- Closes the rear of a toy robot's head. A child can turn the head right round on its neck against 60 to 95 mN m of friction.
- Datum: neck axis at the chin's underside; heights upward.
- Front half: meets this part on the upright plane through the neck axis, 46 wide and 49.5 high. Its two posts, 10 either side and 7.6 up, have 4 mm spigots standing 0.7 past the plane, bored for 2.3 mm thread-forming screws.
- Neck post: 8 across up to 2.0; flange 12.4 from 2.0 to 3.6; rubber ring, 12 outside and 2 thick, centred at 4.8; journal 8.8 from 6.2 to 9.6.
- Ornaments: 3.6 mm pegs centred on the same plane, one down the neck axis through the crown, one from each side at 23.5.
- Lamp wires sweep a radius of 11 from 15 to 30 up.
- Shoulders: stay within 33 of the neck axis.
- 100,000 a year.

The joint plane runs through the neck axis and all three pegs, so each bearing and peg hole is a half round that a two-plate mould forms without slides. At this volume that settles injection moulding, in ABS with 1.6 walls.

Three half bores hold the neck. The chin's wall has 8.2 for the journal. A rib from 4.1 to 5.4 has 11.3, which squeezes the ring's cord by 0.35 and makes the friction. A second rib, from 7.8 to 9.1, has 9.0 and steadies the tip. The 12.4 flange lies between wall and first rib, so the head cannot be pulled off.

The screws come from behind, out of sight from the front. Each has a 5 mm well in a tube, and its head bears 2.4 behind the joint plane. Sockets 4.1 across and 0.8 deep take the front's spigots and line up the halves. The peg holes are 3.7. Everything inside stays below 12 or near the skin, clear of the lamp's wires.

The model, in build123d:

```python
"""Head back. The neck axis is z, with the chin's underside at z = 194; y points to the back."""

import math
from bisect import bisect
from functools import cache
from itertools import accumulate
from build123d import *

WALL = 1.6
DRAFT = 1
RIB_DRAFT = 0.7
BORE_DRAFT = 0.6
PLAY = 0.2
PILOT_D, SCREW_HOLE, POST_D, WELL_D, WELL_WALL = 1.9, 2.6, 4.8, 5, 1.2
SPIGOT_D, SPIGOT, SEAT = 4, 0.8, 2.4  # a post enters the other half, and the screw's head bears, this far beyond the parting
HUB_TIP_D = 8.8
HUB_RIBS = [(4.1, 5.4), (7.8, 9.1)]
RING_BORE = 8
RING_CORD = 2
RING_SQUEEZE = 0.35
HEAD = [(191, -23, 23, -24.5, 24.5, 2.4), (218.5, -23, 23, -24.5, 24.5, 2.5), (243.5, -23, 23, -24.5, 24.5, 2.4)]
HEAD_DOMES, CHIN_Z = (26, 23.5), 194
VISOR = [(17.3, 208.3, 3), (18.4, 231, 3)]
EAR_Z = 217.5
PEG_D = 3.6  # pegs that locate crest and ears
HEAD_SCREWS = [(-10, 201.6), (10, 201.6)]
NECK_D = 8
FRONT, SIDE, TOP = Plane.XZ, Plane.YZ, Plane.XY  # sketch planes: (x, z) drawn ahead, (y, z) drawn to the left, (x, y) drawn up
UPRIGHT = Plane((0, 0, 0), x_dir=(0, 0, 1), z_dir=(0, -1, 0))  # for rows up z, parted front from back
CUT = Mode.SUBTRACT
OVERRUN = 0.3


def tan(degrees):
    return math.tan(math.radians(degrees))


def rect(u0, u1, v0, v1, r=0):
    return [(u0, v0, r), (u1, v0, r), (u1, v1, r), (u0, v1, r)]


def flipped(points):
    return [(-p[0], *p[1:]) for p in reversed(points)]


def even_sided(half):
    """A symmetric outline from its half."""
    return [*half, *flipped([p for p in half if p[0]])]


def contour(points, grow=0.0):
    """A closed wire through corners (u, v) or (u, v, radius), moved outward by grow."""
    at = [Vector(p[0], p[1]) for p in points]
    turn = math.copysign(1, sum(a.cross(b).Z for a, b in zip(at, at[1:] + at[:1])))
    corners = []
    for k, p in enumerate(at):
        a, b = (p - at[k - 1]).normalized(), (at[(k + 1) % len(at)] - p).normalized()
        p += Vector(a.Y + b.Y, -a.X - b.X) * (turn * grow / (1 + a.dot(b)))
        if len(points[k]) < 3 or not points[k][2]:
            corners.append((p,))
            continue
        r = max(points[k][2] + grow * math.copysign(1, turn * a.cross(b).Z), 0.1)
        half = math.acos(a.dot(b)) / 2
        corners.append((p - a * r * math.tan(half), p + (b - a).normalized() * r * (1 / math.cos(half) - 1), p + b * r * math.tan(half)))
    edges = []
    for this, following in zip(corners, corners[1:] + corners[:1]):
        if len(this) > 1:
            edges.append(Edge.make_three_point_arc(*this))
        edges.append(Edge.make_line(this[-1], following[0]))
    return Wire(edges)


def prism(at, points, start, end, draft=DRAFT, grow=0.0):
    """The outline drawn from start to end along the plane's normal; it narrows on the way, or widens if draft is negative."""
    first = at.offset(start) * contour(points, grow)
    if not draft:
        return Solid.extrude(Face(first), at.z_dir * (end - start))
    return Solid.make_loft([first, at.offset(end) * contour(points, grow - abs(end - start) * tan(draft))], ruled=True)


def peg(at, centre, d, start, end, draft=RIB_DRAFT):
    """A round prism, d across at its start."""
    base = Plane(at.from_local_coords((*centre, start)), x_dir=at.x_dir.rotate(Axis((0, 0, 0), at.z_dir), 37), z_dir=at.z_dir * math.copysign(1, end - start))
    high = abs(end - start)
    return Solid.make_cone(d / 2, d / 2 - high * tan(draft), high, base) if draft else Solid.make_cylinder(d / 2, high, base)


def turned(at, profile, centre=(0, 0)):
    """A profile of (radius, height) corners, revolved about the plane's normal through centre."""
    return at * Pos(*centre) * Solid.revolve(Face(Plane.XZ * contour(profile)), 360, Axis.Z)


def trim(at, points, side, wall=0.0):
    """What is cut from a half shell along an outline; the cut face has draft."""
    return prism(at, points, -side, 45 * side, -DRAFT, wall - tan(DRAFT))


def section(x, y0, y1, z0, z1, n, mid, slope, side, tilt):
    """The outline across X at x: y0 to y1 wide at height mid, z0 to z1 high. n: 2 an ellipse, 3 full, 6 nearly square.
    Both halves lean in from mid by slope, the draft; tilt leans the section itself, which gives an end face its draft."""
    y, half, edges = (y0 + y1) / 2, (y1 - y0) / 2, []
    for high, power in zip((z1 - mid, z0 - mid), n):
        lean, shear = min(slope * abs(high), 0.6 * half), tilt * high
        turns = [k * math.pi / 200 for k in range(201)]
        rise = [abs(math.sin(t)) ** (2 / power) if 0 < k < 200 else 0 for k, t in enumerate(turns)]
        fine = [(x + tilt * mid + shear * r, y + (half - lean * r) * math.copysign(abs(math.cos(t)) ** (2 / power), math.cos(t)), mid + high * r) for t, r in zip(turns, rise)]
        run = [0, *accumulate(math.dist(a, b) for a, b in zip(fine, fine[1:]))]
        spots = [(bisect(run, s := run[-1] * k / 12) - 1, s) for k in range(1, 12)]
        points = [Vector(fine[0]), *(Vector(fine[i]) + (Vector(fine[i + 1]) - Vector(fine[i])) * ((s - run[i]) / (run[i + 1] - run[i])) for i, s in spots), Vector(fine[-1])]
        ways = [Vector(way * shear, -lean, way * high).normalized() * (run[-1] / 12) for way in (1, -1)]
        edges.append(Edge.make_spline(points, ways, parameters=list(range(13)), scale=False))
    return Wire([edges[side < 0], Edge.make_line((x + tilt * mid, y0, mid), (x + tilt * mid, y1, mid))] if side else edges)


def rounded(s, depth, how):
    """Rows that close the end s over depth: a "dome", or "flat" with an edge of that radius."""
    x, y0, y1, z0, z1, n = s
    y, out = (y0 + y1) / 2, []
    for f in (0.12, 0.2, 0.3, 0.4, 0.5, 0.6, 0.7, 0.8, 0.87, 0.93, 0.97, 0.99, 1):
        size, edge = (f, 0) if how == "dome" else (1, abs(depth) * (1 - f))
        out.append((x + depth * (1 - math.sqrt(1 - f * f)), y + (y0 - y) * size + edge, y + (y1 - y) * size - edge, z0 * size + edge, z1 * size - edge, n))
    return out


def even(rows, count):
    """Rows at even steps, on curves that pass through the given ones and never overshoot them."""
    flat = [(*r[:5], *(r[5] if isinstance(r[5], tuple) else (r[5], r[5]))) for r in rows]
    steps = [math.hypot(b[0] - a[0], max(abs(v - u) for u, v in zip(a[1:5], b[1:5]))) for a, b in zip(flat, flat[1:])]
    rates = [[(v - u) / h for u, v in zip(a, b)] for a, b, h in zip(flat, flat[1:], steps)]
    slopes = [rates[0], *([2 * p * q / (p + q) if p * q > 0 else 0 for p, q in zip(a, b)] for a, b in zip(rates, rates[1:])), rates[-1]]
    out = []
    for i in range(count):
        s, k = i * sum(steps) / (count - 1), 0
        while k < len(steps) - 1 and s > steps[k]:
            s, k = s - steps[k], k + 1
        t, h = s / steps[k], steps[k]
        r = [(1 + 2 * t) * (1 - t) ** 2 * a + t * (1 - t) ** 2 * h * p + t * t * (3 - 2 * t) * b + t * t * (t - 1) * h * q for a, b, p, q in zip(flat[k], flat[k + 1], slopes[k], slopes[k + 1])]
        out.append((*r[:5], (r[5], r[6])))
    return out


def body(rows, at, side=0, wall=0.0, start=None, end=None, count=20):
    """A smooth solid along X through rows (x, y0, y1, z0, z1, n), parted at z = 0; side 1 or -1 gives one half.
    start, end: (depth, "dome" or "flat") closes that end; None cuts it square, to be trimmed.
    With wall: the room inside, which runs past the parting. A negative wall gives a skin that much further out."""
    if wall:
        near = lambda k: (rows[max(k - 1, 0)], rows[min(k + 1, len(rows) - 1)])
        level = lambda k: (k == 0 and start or k == len(rows) - 1 and end)
        slope = lambda k, i: 0 if level(k) else (near(k)[1][i] - near(k)[0][i]) / (near(k)[1][0] - near(k)[0][0])
        rows = [(r[0], *(r[i] + wall * math.hypot(1, slope(k, i)) * (1 if i % 2 else -1) for i in range(1, 5)), r[5]) for k, r in enumerate(rows)]
    for way, how in ((1, start), (-1, end)):
        first, rest = (rows[0], rows[1:]) if way > 0 else (rows[-1], rows[-2::-1])
        first = (first[0] + way * wall * bool(how), *first[1:])
        rows = [*(rounded(first, way * max(how[0] - wall, 1), how[1]) if how else [first]), *rest][::way]
    rows, wires = even(rows, count), []
    for k, r in enumerate(rows):
        a, b = rows[max(k - 1, 0)], rows[min(k + 1, count - 1)]
        steep = min(math.hypot(1, max(abs(b[1] - a[1]), abs(b[2] - a[2])) / (b[0] - a[0])), 4)
        tilt = sum(way * max(1 - abs(r[0] - last[0]) / 12, 0) ** 2 for way, last, how in ((1, rows[0], start), (-1, rows[-1], end)) if how and how[1] == "flat")
        wires.append(at * section(*r, -side * OVERRUN * bool(wall), tan(1.5) * steep, side, side * tilt * tan(DRAFT)))
    return Solid.make_loft(wires)


def bevelled(patch, side, edge, across="Y"):
    """The patch with the rim of its foremost (1) or hindmost (-1) face broken, except along the seam, which lies across this axis."""
    if not edge:
        return patch
    face = min(patch.faces(), key=lambda f: side * f.normal_at().Y)
    return patch.chamfer(edge, None, face.edges().filter_by(lambda e: abs(getattr(e @ 0.5, across)) > 0.5))


def relief(skin, *prisms, edge=0.0, side=1, across="Y"):
    """The patches of a skin that these prisms pick out."""
    return [bevelled(s, side, edge, across) for p in prisms for s in (skin & p).solids()]


def recess(skin, *prisms, edge=0.0):
    """What these prisms take away above a skin."""
    return [bevelled(s, -1, edge) for p in prisms for s in (p - skin).solids()]


def bosses(at, centres, way, side, reach=45, inset=0.0):
    """On the screws' side, tubes round the sunk heads; on the other, the posts that they bite into."""
    if side == way:
        return [peg(at, c, WELL_D + 2 * (WELL_WALL - inset), way * 2.5 * inset, way * reach, -RIB_DRAFT) for c in centres]
    return [peg(at, c, POST_D, 0, side * reach, -RIB_DRAFT) for c in centres]


def spigots(at, centres, way, side):
    """Each post ends in a spigot that locates it in the other half."""
    return [peg(at, c, SPIGOT_D, side * 0.3, way * (SPIGOT - 0.1), 6) for c in centres if side != way]


def screw_holes(at, centres, way, side, reach=45, depth=7):
    socket, hole, head, pilot = SPIGOT_D / 2 + 0.05, SCREW_HOLE / 2, WELL_D / 2, PILOT_D / 2
    if side == way:
        profile = [(0, -0.2), (socket + 0.3, -0.2), (socket, 0.3), (socket, SPIGOT), (hole, SPIGOT), (hole, SEAT), (head, SEAT), (head + reach * tan(BORE_DRAFT), reach), (0, reach)]
    else:
        profile = [(0, SPIGOT), (pilot + 0.2, SPIGOT), (pilot, SPIGOT - 0.4), (pilot - depth * tan(BORE_DRAFT), -depth), (0, -depth)]
    return [turned(at, [(r, way * w) for r, w in profile], c) for c in centres]


def rib(points, side, start=0.0, reach=45, at=FRONT):
    """A rib that runs from start to the shell's wall, thickening on its way."""
    return prism(at, points, side * start, side * reach, -RIB_DRAFT)


def hub_bores(at, d, face):
    """Through the shell's wall, the rib that squeezes the O-ring, and the rib that bears the tip."""
    sizes = d + PLAY, RING_BORE + 2 * (RING_CORD - RING_SQUEEZE), HUB_TIP_D + PLAY
    return [peg(at, (0, 0), size, face + low - 0.8, face + high + 0.8, 0) for size, (low, high) in zip(sizes, [(0, WALL), *HUB_RIBS])]


@cache
def head_loft(side, wall=0.0):
    return body(HEAD, UPRIGHT, side, wall, (HEAD_DOMES[0], "dome"), (HEAD_DOMES[1], "dome"))


@cache
def head_skin(side, wall=0.0):
    return head_loft(side, wall) - trim(FRONT, rect(-30, 30, 180, CHIN_Z), side, wall)


def visor_opening(grow=0.0, start=1):
    return prism(FRONT, even_sided(VISOR), start, 28, DRAFT, grow + (18 - start) * tan(DRAFT))


def head_seam_holes():
    """Half holes in the seam: the neck, and the pegs of crest and ears."""
    ears = [peg(SIDE, (0, EAR_Z), PEG_D + 0.1, s * 19, s * 25, 0) for s in (1, -1)]
    return [*hub_bores(TOP, NECK_D, CHIN_Z), peg(TOP, (0, 0), PEG_D + 0.1, 239, 245, 0), *ears]


@cache
def head_half(side):
    with BuildPart() as room:
        add(head_skin(side, WALL))
        add([*bosses(FRONT, HEAD_SCREWS, -1, side), *(rib(rect(-25, 25, CHIN_Z + low, CHIN_Z + high), side) for low, high in HUB_RIBS)], mode=CUT)
    with BuildPart() as shell:
        add(head_skin(side))
        if side > 0:
            add(relief(head_loft(1, -0.7), prism(FRONT, rect(-7.9, 7.9, 197.3, 205.1, 1.4), 9, 27), edge=0.5))  # mouth
            add(recess(head_loft(1, -0.2), *(prism(FRONT, rect(-5.8, 5.8, z, z + 1.1), 9, 27, -DRAFT) for z in (198.7, 200.7, 202.7)), edge=0.4), mode=CUT)
        add(room.part, mode=CUT)
        if side > 0:
            add(spigots(FRONT, HEAD_SCREWS, -1, side))
            add(visor_opening(), mode=CUT)
        add([*screw_holes(FRONT, HEAD_SCREWS, -1, side), *head_seam_holes()], mode=CUT)
    return shell.part


result = head_half(-1)
```
